The stage is the fixed table of a 96-channel pipetting press. A tray of ware slides above it on two bearing blocks.

Datum: head's axis, y to the rear, z = 0 on the sills.
- Sills: 20 mm wide at x ±58, from y −30 back. 4 mm dowels stand up at y −20 and 56; M4 screws reach 6 mm up at y −8 and 42.
- Blocks: at z 12, x ±36, 24 mm wide, y −46 to 66. Each needs a standing 4 mm pin at y −25 and an M4 thread at y 59. They bring down 960 N.
- Guard: meets the stage at y −58. A bar behind it takes M4 screws from below at x ±24, y −53.25.
- M8 sensors: upright at x ±48.5, y −41.5.
- Surround below: 197 mm wide inside, top at z 1.8, to be located by the stage.
- Rear panel at y 70: M3 screws at x ±76, z 6.
- Ethanol wiping; 300 a year.

Nearly everything that positions the tray is fixed to this plate, so its holes should come from one zero. It is milled from aluminium 6061-T6 and anodised.

The plate is 200 x 128 mm and 10 mm thick, with a 2 mm spigot below. The spigot rests on the sills and fits inside the surround with 0.2 mm of play at each side, so one step does both jobs.

The blocks' centre lines lie 22 mm inboard of the sills'. Each brings 480 N, so the plate bends under 480 x 22 = 10.6 N m, about 5 MPa even if the spigot is ignored.

Fits differ by purpose. The holes over the sill dowels are 4.02 mm, so the stage drops on; the seats for the block pins are 3.98 mm and hold them tight. Threads for the sill screws are blind, which leaves the top closed there. Only the sensors and the bar's screws pass right through.

The part in CadQuery (millimetres):

```python
"""Stage. Here z = 0 is the plate's underside, 2 mm above the sills."""

import cadquery as cq

SIDES = (-1, 1)
THREAD_PITCH = {2.5: 0.45, 3: 0.5, 4: 0.7, 5: 0.8, 6: 1, 8: 1, 16: 1}  # M8 and M16 are fine
CLEARANCE = {2.5: 2.7, 3: 3.4, 4: 4.5, 5: 5.5, 6: 6.6}
DOWEL_SEAT = 3.98
DOWEL_HOLE = 4.02
DOWEL_DEPTH = 7


def pairs(x, *others):
    return [(side * x, other) for side in SIDES for other in others]


WIDTH = 200
COLUMN_Y = 70
STAGE_Y, PLINTH_H, STAGE_T = -70, 36, 10
FACE_LOW = pairs(76, 40 - PLINTH_H)
PLINTH_T = 1.5
SPIGOT_H = 2
GUARD_T = 12
GUARD_Y = STAGE_Y + GUARD_T
TRAY_L = 284
TRAY_W = 96
LUG_L = 26
LUG_W = 13
NEST_X = 68
BEARING_L = 24
BEARING_X = TRAY_L / 2 - LUG_L - NEST_X - BEARING_L / 2
BEARING_PIN_Y = -25
THUMB_Y = 59
BAR_T = 9.5
BAR_SCREW_X = 24
BAR_SCREWS = pairs(BAR_SCREW_X, GUARD_Y + BAR_T / 2)
PROXIMITY_D = 8
TRAY_SENSORS = pairs(BEARING_X + BEARING_L / 2 + 0.5, (LUG_W - TRAY_W) / 2)  # one for each end of the tray's travel
UPRIGHT_X = 58
STAGE_BOLTS = (-8, 42)
STAGE_DOWELS = (-20, 56)
STAGE_SCREWS = pairs(UPRIGHT_X, *STAGE_BOLTS)

# Seen from outside; the holes lie in pairs about x = 0
TOP = cq.Plane((0, 0, STAGE_T), (1, 0, 0), (0, 0, 1))
UNDERSIDE = cq.Plane((0, 0, -SPIGOT_H), (-1, 0, 0), (0, 0, -1))
REAR = cq.Plane((0, COLUMN_Y, 0), (-1, 0, 0), (0, 1, 0))


def drilled(body, plane, points, d, depth):
    return body.copyWorkplane(cq.Workplane(plane)).pushPoints(points).hole(d, depth)


def tapped(body, plane, points, d, depth):
    """Blind threads, drilled two pitches deeper."""
    body = drilled(body, plane, points, d, depth)
    return drilled(body, plane, points, d - THREAD_PITCH[d], depth + 2 * THREAD_PITCH[d])


def reamed(body, plane, points, d, depth):
    """Blind seats, drilled 1 deeper."""
    body = drilled(body, plane, points, d, depth)
    return drilled(body, plane, points, round(d - 0.2, 1), depth + 1)


inset = PLINTH_T + 0.2
spigot = (
    cq.Workplane("XY", origin=(0, GUARD_Y, -SPIGOT_H))
    .box(WIDTH - 2 * inset, COLUMN_Y - inset - GUARD_Y, SPIGOT_H, centered=(True, False, False))
    .edges("|Z and >Y")
    .fillet(2 * PLINTH_T - inset)
)
stage = (
    cq.Workplane("XY", origin=(0, GUARD_Y, 0))
    .box(WIDTH, COLUMN_Y - GUARD_Y, STAGE_T, centered=(True, False, False))
    .union(spigot)
)
stage = tapped(stage, UNDERSIDE, STAGE_SCREWS, 4, 7.5)
stage = reamed(stage, UNDERSIDE, pairs(UPRIGHT_X, *STAGE_DOWELS), DOWEL_HOLE, DOWEL_DEPTH)
stage = drilled(stage, UNDERSIDE, BAR_SCREWS, CLEARANCE[4], SPIGOT_H + STAGE_T)
stage = drilled(stage, UNDERSIDE, TRAY_SENSORS, PROXIMITY_D, SPIGOT_H + STAGE_T)
stage = reamed(stage, TOP, pairs(BEARING_X, BEARING_PIN_Y), DOWEL_SEAT, DOWEL_DEPTH)
stage = tapped(stage, TOP, pairs(BEARING_X, THUMB_Y), 4, 8)
stage = tapped(stage, REAR, FACE_LOW, 3, 8)

result = stage
```
